Three bare cables enter a 400 A fuse switch from above. A removable cover keeps fingers off them and their terminals. Heights are from the base's top edge, depths from the mounting plate.

- Base: 209.4 mm wide. Beyond 67 mm out its edge lies 3 mm lower. Phase walls 2 mm thick stand at ±32.5 mm.
- Screw bosses: for 3.5 mm tapping screws, at ±77 mm and 7.5 mm down, with tops 91 mm out.
- Contact hood: its plate lies 85.5 to 88 mm out and ends 3.5 mm down.
- Cables: up to 22 mm across, at 0 and ±65 mm, with axes 24 to 32 mm out. The installer opens only the passages he needs.
- Air: part of the switch's 140 W rises out here.
- Touch: no opening may admit a 12 mm finger.
- Room: 70 mm upward.

20,000 are needed each year.

The cover has to be closed to fingers, open to warm air, and easy to open for a cable. I mould it as a box in flame-retardant PA6-GF30, drawn off its end plate, with a slide for the two screw holes. The box stands 36 mm above the base.

The end plate is 2.5 mm thick. Over each cable position, slots 1.6 mm wide let air out and also form the sides of a break-out field. The inner pair leaves 28.4 mm between them, enough for a 22 mm cable. Grooves 1.4 mm deep leave webs of 1.1 mm, along which the field breaks. The straight ones cross the whole 28.4 mm: if they ended 2.2 mm short of the inner slots, the full plate left there would resist bending about as much as the web. The 4 mm bridges between the inner slots, 29 to 33 mm out, have a groove of the same depth from slot to slot. Unused fields stay shut. A used one is open from the mounting plate to the groove 40 mm out, so a 22 mm cable alone would leave 13 mm behind it and a thin one about 29 mm, and a 12 mm finger would get in. Three slit grommets of flame-retardant rubber therefore go with each cover, 60,000 a year. The installer puts one in each passage he opens; it is grooved for the 2.5 mm plate and cut to the cable, so that no gap of 12 mm is left. The passage is 31.6 mm wide with its slots; at the bottom of its groove the grommet is 32 mm wide and 40 mm deep, and its lips reach 2 mm further at the sides and front. It is 10 mm thick, in rubber of 70 Shore A, as a finger would part a thin sheet at the slit. Three grommets shut over a third of the air's way out, which is the slots and the 5 mm gap behind the plate, so the switch's heating test must be run with them in. The grommets are pieces of their own and not in the model below.

Two partitions, 2.4 mm thick at the root, carry the base's phase walls on upward, with a gap of 0.2 mm up to 67 mm out.

A front panel 2.2 mm thick rests on the screw bosses. Two tongues reach 4.5 mm behind the hood's plate, so the long front edge is also held between the screws.

CAD program (CadQuery, mm):

```python
"""Upper cover."""

import cadquery as cq

HALF = 104.7
WALL, THIN, DRAFT, PLAY = 2.5, 2, 0.5, 0.3
PITCH = 65
POLES, PHASE = (-PITCH, 0, PITCH), PITCH / 2
CLEAR = 3.9
END = 128
RIM = 88
LEDGE = 85.5
NOTCH_Y, NOTCH_Z = 125, 67
TOP_SCREW = (77, 120.5)
TOP_HEIGHT = 36
LEVEL = 70
STEP = 5
SHOULDER = 90.5
TOP_SEAT = 91
PANEL = 2.2
TOP_COVER = (TOP_HEIGHT, 100.5, TOP_HEIGHT - 9, TOP_SCREW, TOP_SEAT)  # height, half width and top of the panel, its screw and seat
BREAK_SLOTS = {15: ((4, 29), (33, 43), (46, 58)), 19.5: ((8, 16), (20, 28), (35, 43), (46, 53), (62, 66)), 24: ((4, 29), (35, 50), (57, 66))}
BREAK_LINES, BREAK_ARCS, BREAK_W = (9, 13, 17, 21, 25, 35, 40), (46, 53, 60), 1.6
BREAK_HALF, BREAK_CROSS, BREAK_ARCH, BREAK_DEPTH, PLATE_REAR, TONGUE_X = 15, 31, (23.8, 49.5, 65.5), 1.4, 5, (45, 60)
BREAK_BRIDGE = (28, 34)  # over the bridges between the inner slots, and 1 into each slot
EYES, EYE_Y, EYE_R = (-95, 38, 95), 29, 4


def about(half, middle=0):
    return middle - half, middle + half


def patch(sketch, xs, ys):
    """A rectangle in the open sketch."""
    return sketch.moveTo(sum(xs) / 2, sum(ys) / 2).rect(xs[1] - xs[0], ys[1] - ys[0])


def block(xs, ys, zs):
    """Extrudes a rectangle from one level to another; it narrows on the way by the draft."""
    plan = patch(cq.Workplane("XY", origin=(0, 0, zs[0])), xs, ys)
    return plan.extrude(zs[1] - zs[0], taper=DRAFT)


def arc_slot(sketch, x, dx, ends, crest):
    """A round-ended slot along an arc that rises from its ends to the crest."""
    rise, r = crest - ends, BREAK_W / 2
    radius = (dx**2 + rise**2) / (2 * rise)
    middle = crest - radius
    ux, uy = dx / radius, (ends - middle) / radius
    outer, inner = radius + r, radius - r
    return (
        sketch.moveTo(x - ux * outer, middle + uy * outer)
        .threePointArc((x, crest + r), (x + ux * outer, middle + uy * outer))
        .threePointArc((x + dx + uy * r, ends - ux * r), (x + ux * inner, middle + uy * inner))
        .threePointArc((x, crest - r), (x - ux * inner, middle + uy * inner))
        .threePointArc((x - dx - uy * r, ends - ux * r), (x - ux * outer, middle + uy * outer))
        .close()
    )


def terminal_cover(height, half, panel_top, screw, seat):
    """End plate with three break-out fields, and a front panel that two screws hold."""
    foot, step, tip = NOTCH_Y - END, height - STEP, screw[1] - END - 5
    cover = (
        block(about(HALF), (0.5, LEVEL), (0, height))
        .union(block(about(HALF), (NOTCH_Z + PLAY, SHOULDER), (foot, step)))
        .union(block(about(half), (RIM + 0.2, seat + PANEL), (tip, panel_top)))
        .cut(block(about(HALF - WALL), (-1, RIM + 0.3), (foot, step - WALL)))
        .cut(block(about(half - PANEL), (LEDGE, seat), (tip, min(panel_top, step) - WALL)))
        .cut(block(about(half + 1), (LEDGE, seat), (tip, foot)))
    )
    for xs in (about(PHASE - 4), (PHASE + 4, HALF - WALL)):
        cover = cover.cut(block(xs, (-1, LEVEL - WALL - PLAY), (foot, height - WALL)))
    # phase partitions
    cover = cover.union(block(about(1.2, PHASE), (PLATE_REAR + 0.5, SHOULDER - 1), (step - WALL, 0.2)))
    cover = cover.cut(block(about(1.7, PHASE), (8, LEVEL + 1), (height, step)))
    cover = cover.cut(block(about(HALF - WALL - 0.5), (-1, PLATE_REAR), (height, foot)))
    cover = cover.union(block(TONGUE_X, (LEDGE - WALL - 0.1, LEDGE - 0.1), (step - WALL, foot - 5)))  # tongue under the hood

    slots = cq.Workplane("XY", origin=(0, 0, height))
    for x in POLES[1:]:
        for dx, spans in BREAK_SLOTS.items():
            for side in about(dx, x):
                for ys in spans:
                    slots = patch(slots, about(BREAK_W / 2, side), ys)
    cover = cover.cut(slots.extrude(-WALL))

    webs = cq.Workplane("XY", origin=(0, 0, height))  # thin webs along which the fields break
    for x in POLES[1:]:
        for y in BREAK_LINES:
            webs = patch(webs, about(BREAK_HALF, x), about(BREAK_W / 2, y))
        webs = patch(webs, about(26, x), about(0.6, BREAK_CROSS))
        for dx, ends, crest in [BREAK_ARCH, *[(BREAK_HALF - 3.5, y - 2, y) for y in BREAK_ARCS]]:
            webs = arc_slot(webs, x, dx, ends, crest)
    cover = cover.cut(webs.extrude(-BREAK_DEPTH))

    bridges = cq.Workplane("XY", origin=(0, 0, height))  # cut apart from the webs, as they cross one; a grommet closes an opened field
    for x in POLES[1:]:
        for side in about(BREAK_HALF, x):
            bridges = patch(bridges, about(BREAK_W / 2, side), BREAK_BRIDGE)
    cover = cover.cut(bridges.extrude(-BREAK_DEPTH))

    front = cq.Workplane("XY", origin=(0, LEVEL, step))
    groove = (
        front.rect(54, 26).extrude(-1.2).edges("|Z").fillet(4)
        .cut(cq.Workplane("XY", origin=(0, LEVEL, step)).rect(51.6, 23.6).extrude(-1.2).edges("|Z").fillet(2.8))
        .cut(patch(cq.Workplane("XY", origin=(0, 0, step)), about(HALF), (0, LEVEL + 0.5)).extrude(-1.2))
    )
    for x in POLES[1:]:
        cover = cover.cut(groove.translate((x, 0, 0)))
    mark = patch(cq.Workplane("XY", origin=(0, 0, step)), about(1.2, PHASE), (LEVEL + 3, LEVEL + 11))
    cover = cover.cut(mark.extrude(-1.2))

    hole = cq.Workplane("XZ", origin=(0, RIM, 0)).moveTo(screw[0], screw[1] - END).circle(CLEAR / 2)
    cover = cover.cut(hole.extrude(-7))

    cover = cover.intersect(cq.Workplane("XY").box(2 * HALF, 4 * HALF, 4 * HALF, centered=(False, True, True)))
    cover = cover.union(cover.mirror("YZ"))

    for x in EYES:  # half-round lugs
        lug = (
            cq.Workplane("YZ", origin=(x, 0, 0))
            .moveTo(EYE_Y - EYE_R, height)
            .threePointArc((EYE_Y, height + EYE_R), (EYE_Y + EYE_R, height))
            .close()
            .extrude(THIN / 2, both=True)
        )
        cover = cover.union(lug)
    return cover


result = terminal_cover(*TOP_COVER)
```
